This part holds 50 capped cryovials in a bench rack while one hand works their caps. Sizes are in mm from the centre of its lower rim, x across, z up.

- Vials: barrel 12.4, cap 13.5, capped height 48.5. Hollow base, 10 inside, with four slots at 90°, 1.6 wide and 3 high; edges chamfered 0.4.
- Holes: 12.7 to 13.8 clear, lead-in 0.5. Vials lift out freely; leaning caps stay 2 apart.
- Five rubber feet seat at (±46.25, ±92, 0) and (9.5, 0, 0.4). Pad 8 × 1.2, neck 5 × 1.5, barb 5.8, stem 4.5 long.
- Loads: 300 N mm on a vial, both ways; 100 N down.
- Limits: 230 × 115, 120 g.
- End grips with 15 of finger room; bench at z = −1.2.
- Nitrogen at −196 °C, steam at 121 °C, ethanol, bleach; must drain.
- Tools open along one line, without side actions.
- 20,000 a year.

Steam, bleach and the mass limit point to a thin polypropylene shell, injection moulded in one piece. Fifty cups hang from a 1.6 mm deck in 5 rows of 10. At 19 mm pitch and 21 mm depth, leaning caps stay about 3 mm apart.

Each floor carries four keys, 1.2 mm thick, that enter the vial's slots with about 1.9° of play each way. At 300 N mm each key takes 300 / (4 × 5.6) = 13.4 N. A 4 mm drain empties the well.

Ten webs, 12 mm deep, carry a push out to the long walls. Hollow bosses receive the feet. A 5 mm bead catches each barb, and a slit vents the bore and lets the bead strip off its pin.

The ledges' undersides sit 17.5 mm above the rim. The panels below them are drafted the other way, so a stepped parting line forms the ledges without side actions.

CAD program (CadQuery, mm):

```python
"""Body."""

import cadquery as cq
from math import radians, sin, tan

WIDTH, LENGTH, HEIGHT = 102.5, 194, 23
FLARE, CORNER_R, EDGE_R = 2.5, 3, 2.5
WALL = 1.6
DRAFT = 0.5  # of bores, cups, webs, bosses and end panels
KEY_DRAFT = 2  # of keys and drains
OVERALL, LEDGE_W, LEDGE_T, LEDGE_TIP_R, LEDGE_EDGE_R = 205, 64, 1.8, 3, 0.8
PANEL_W, PANEL_TOP_W, PANEL_H, PANEL_SINK = 80, 76, 17.5, 0.4
ROWS, COLUMNS, PITCH = 5, 10, 19
BORE, MOUTH_R = 12.8, 1
WELL_DEPTH, CUP_WALL, FLOOR_T, FLOOR_R, ROOT_R, DRAIN_D = 21, 1.2, 1.5, 0.4, 0.3, 4
KEYS, KEY_T, KEY_H, KEY_TOP_R, KEY_CLEAR = 4, 1.2, 2.5, 0.5, 6  # they lock the matching vial's slotted base
WEB_L, WEB_T, WEB_H = 99, 0.6 * WALL, 12  # thickness at the root; cross webs carry a push on a vial out to the skirt
DIMPLE_D, DIMPLE_FLOOR_D, DIMPLE_DEPTH, PIP_D = 6.5, 5, 0.5, 1.5
DIMPLE_X, DIMPLE_Y = 1.5 * PITCH, 3 * PITCH
MARK_L, MARK_W, MARK_DEPTH, MARK_X, MARK_Y = 2, 0.6, 0.2, -46.7, -86
FOOT_INSET = 5
RELIEF = 0.4  # the fifth foot only stops sag, so that the corner feet grip the bench
BOSS_D, SOCKET_D, BEAD_D, BEAD_H, LEAD_IN = 8, 5.5, 5, 1.5, 0.5
SLIT_W, SLIT_H, SLIT_TURN = 2, 9, 15  # turned off the long wall, to open clear of the corner cup
SLOPE = tan(radians(DRAFT))
CEILING = HEIGHT - WALL
FLOOR_Z = HEIGHT - WELL_DEPTH
CUP_Z = FLOOR_Z - FLOOR_T
FOOT_X, FOOT_Y = WIDTH / 2 - FOOT_INSET, LENGTH / 2 - FOOT_INSET
GATES = [(x, -DIMPLE_Y) for x in (-DIMPLE_X, DIMPLE_X)]
MIDDLE = (PITCH / 2, 0)
FEET = [cq.Location((*MIDDLE, RELIEF)),
        *[cq.Location((i * FOOT_X, j * FOOT_Y, 0), (0, 0, 1), j * (i * SLIT_TURN - 90))
          for i in (-1, 1) for j in (-1, 1)]]


def tub(inset):
    """The flared block with rounded edges: the outside at inset 0, the hollow at one wall."""
    return (
        cq.Workplane("XY")
        .rect(WIDTH - 2 * inset, LENGTH - 2 * inset)
        .extrude(HEIGHT - inset, taper=FLARE)
        .edges("not #Z").fillet(CORNER_R - inset)
        .faces(">Z").edges().fillet(EDGE_R - inset)
    )


def panel():
    """The trapezoid face under the front ledge; the mould's parting follows its outline."""
    y = PANEL_SINK - LENGTH / 2
    half = [(PANEL_W / 2, y, 0), (PANEL_TOP_W / 2, y - PANEL_H * SLOPE, PANEL_H)]
    points = half + [(-x, y, z) for x, y, z in half[::-1]]
    return cq.Face.makeFromWires(cq.Wire.makePolygon([cq.Vector(*p) for p in points], close=True))


def ledge():
    """The front carrying ledge, rooted in the end wall."""
    return (
        cq.Workplane("XY", origin=(0, -OVERALL / 2, PANEL_H))
        .box(LEDGE_W, (OVERALL - LENGTH) / 2 + WALL, LEDGE_T, centered=(True, False, False))
        .edges("|Z and <Y").fillet(LEDGE_TIP_R)
        .faces(">Z").edges("not >Y").fillet(LEDGE_EDGE_R)
    )


def cup():
    """The outside of one well, hanging from the deck."""
    radius, depth = BORE / 2 + CUP_WALL, CEILING - CUP_Z
    outside = cq.Solid.makeCone(radius, radius + depth * SLOPE, depth, cq.Vector(0, 0, CUP_Z))
    return cq.Workplane(obj=outside).faces("<Z").edges().fillet(CUP_WALL)


def rib(thickness, height, angle):
    """A drafted rib's section, filleted to a strip that lies in the wall it stands on."""
    half = [(thickness, -ROOT_R), (thickness, 0), (thickness / 2, 0),
            (thickness / 2 - height * tan(radians(angle)), height)]
    outline = half + [(-x, y) for x, y in half[::-1]]
    reach = 0.75 * thickness
    roots = cq.selectors.BoxSelector((-reach, -ROOT_R / 2, -1), (reach, ROOT_R / 2, 1))
    return cq.Sketch().polygon(outline + outline[:1]).vertices(roots).fillet(ROOT_R).reset()


def web(length):
    """A thin rib along x, hanging from the deck."""
    return (
        cq.Workplane(cq.Plane((0, 0, CEILING), (0, -1, 0), (1, 0, 0)))
        .placeSketch(rib(WEB_T, WEB_H, DRAFT))
        .extrude(length / 2, both=True)
    )


def key():
    """A round-topped rib on a well's floor, drafted at its inner end too."""
    section = rib(KEY_T, KEY_H, KEY_DRAFT).vertices(">Y").fillet(KEY_TOP_R).reset()
    return (
        cq.Workplane("XZ", origin=(0, -KEY_CLEAR / 2, FLOOR_Z))
        .placeSketch(section)
        .extrude(BORE / 2)
        .transformed(rotate=(KEY_DRAFT, 0, 0))
        .split(keepTop=True)
    )


def well():
    """The room in one well: rounded mouth, drafted bore and drain, less the keys."""
    foot, mouth = BORE / 2, BORE / 2 + WELL_DEPTH * SLOPE
    # Where a unit fillet ends: along the level face, and in height on the drafted bore
    reach, rise = tan(radians(45 - DRAFT / 2)), 1 - sin(radians(DRAFT))
    room = (
        cq.Workplane("XZ")
        .moveTo(0, CUP_Z)
        .lineTo(DRAIN_D / 2, CUP_Z)
        .lineTo(DRAIN_D / 2 + FLOOR_T * tan(radians(KEY_DRAFT)), FLOOR_Z)
        .lineTo(foot - reach * FLOOR_R, FLOOR_Z)
        .tangentArcPoint((foot + rise * FLOOR_R * SLOPE, FLOOR_Z + rise * FLOOR_R), relative=False)
        .lineTo(mouth - rise * MOUTH_R * SLOPE, HEIGHT - rise * MOUTH_R)
        .tangentArcPoint((mouth + reach * MOUTH_R, HEIGHT), relative=False)
        .lineTo(0, HEIGHT)
        .close()
        .revolve(360, (0, 0, 0), (0, 1, 0))
    )
    return room.cut(cq.Workplane("XY").polarArray(0, 0, 360, KEYS).eachpoint(key().val().moved))


def bosses():
    """The five bosses for the feet; the outer four fill the skirt's corners, and end within its wall."""
    post = cq.Solid.makeCone(BOSS_D / 2, BOSS_D / 2 + CEILING * SLOPE, CEILING)
    posts = (
        cq.Workplane("XY")
        .rarray(WIDTH - FOOT_INSET, LENGTH - FOOT_INSET, 2, 2)
        .box(FOOT_INSET, FOOT_INSET, CEILING, centered=(True, True, False))
        .union(cq.Workplane("XY").pushPoints(FEET).eachpoint(post.moved))
    )
    return tub(WALL / 2).intersect(posts)


def socket():
    """The room in one boss: lead-in, bead, drafted core, and the slit along x."""
    bead, bore, depth = BEAD_D / 2, SOCKET_D / 2, CEILING - RELIEF
    slit_top = SLIT_W / 2 - SLIT_H * SLOPE
    slit = (
        cq.Workplane("YZ")
        .polyline([(-SLIT_W / 2, 0), (SLIT_W / 2, 0), (slit_top, SLIT_H), (-slit_top, SLIT_H)])
        .close()
        .extrude(BOSS_D / 2 + ROOT_R)
    )
    return (
        cq.Workplane("XZ")
        .polyline([(0, 0), (bead + LEAD_IN, 0), (bead, LEAD_IN), (bead, BEAD_H), (bore, BEAD_H + bore - bead),
                   (bore - depth * SLOPE, depth), (0, depth)])
        .close()
        .revolve(360, (0, 0, 0), (0, 1, 0))
        .union(slit)
    )


# Deck and skirt, with a panel and a ledge at each end
body = tub(0)
for turn, out in ((0, -1), (180, 1)):
    face = panel().rotate(cq.Vector(0, 0, 0), cq.Vector(0, 0, 1), turn)
    body = (
        body.cut(cq.Workplane(obj=cq.Solid.extrudeLinear(face, cq.Vector(0, out * WALL, 0))))
        .union(cq.Workplane(obj=cq.Solid.extrudeLinear(face, cq.Vector(0, -out * WALL, 0))))
        .union(ledge().rotate((0, 0, 0), (0, 0, 1), turn))
    )
body = body.cut(tub(WALL))

# Cups and cross webs
grid = cq.Workplane("XY").rarray(PITCH, PITCH, ROWS, COLUMNS)
body = (
    body.union(grid.eachpoint(cup().val().moved))
    .edges("%CIRCLE")
    .filter(lambda e: e.radius() > BORE / 2 and abs(e.Center().z - CEILING) < 0.01)
    .fillet(ROOT_R)
)
body = body.union(cq.Workplane("XY").rarray(PITCH, PITCH, 1, COLUMNS).eachpoint(web(WEB_L).val().moved))

# Bosses and their sockets; two crossed webs tie the middle one to its four cups
body = body.union(bosses())
ties = cq.Workplane("XY").polarArray(0, 45, 90, 2).eachpoint(web(PITCH).val().moved)
body = body.union(ties.translate((*MIDDLE, 0)))
body = body.cut(cq.Workplane("XY").pushPoints(FEET).eachpoint(socket().val().moved))

# Wells
body = body.cut(grid.eachpoint(well().val().moved))

# Dimples, each backed by a pad that keeps the wall even, and the gate pips
dimple = cq.Solid.makeCone(DIMPLE_FLOOR_D / 2, DIMPLE_D / 2, DIMPLE_DEPTH)
dimples = cq.Workplane("XY").rarray(2 * DIMPLE_X, 2 * DIMPLE_Y, 2, 2).eachpoint(dimple.moved)
body = body.union(dimples.translate((0, 0, CEILING - DIMPLE_DEPTH)))
body = body.cut(dimples.translate((0, 0, HEIGHT - DIMPLE_DEPTH)))
pips = (
    cq.Workplane("XY", origin=(0, 0, HEIGHT - DIMPLE_DEPTH))
    .pushPoints(GATES)
    .circle(PIP_D / 2)
    .extrude(DIMPLE_DEPTH)
)
body = body.union(pips)
body = body.cut(cq.Workplane("XY", origin=(MARK_X, MARK_Y, HEIGHT)).box(MARK_L, MARK_W, 2 * MARK_DEPTH))

result = body
```
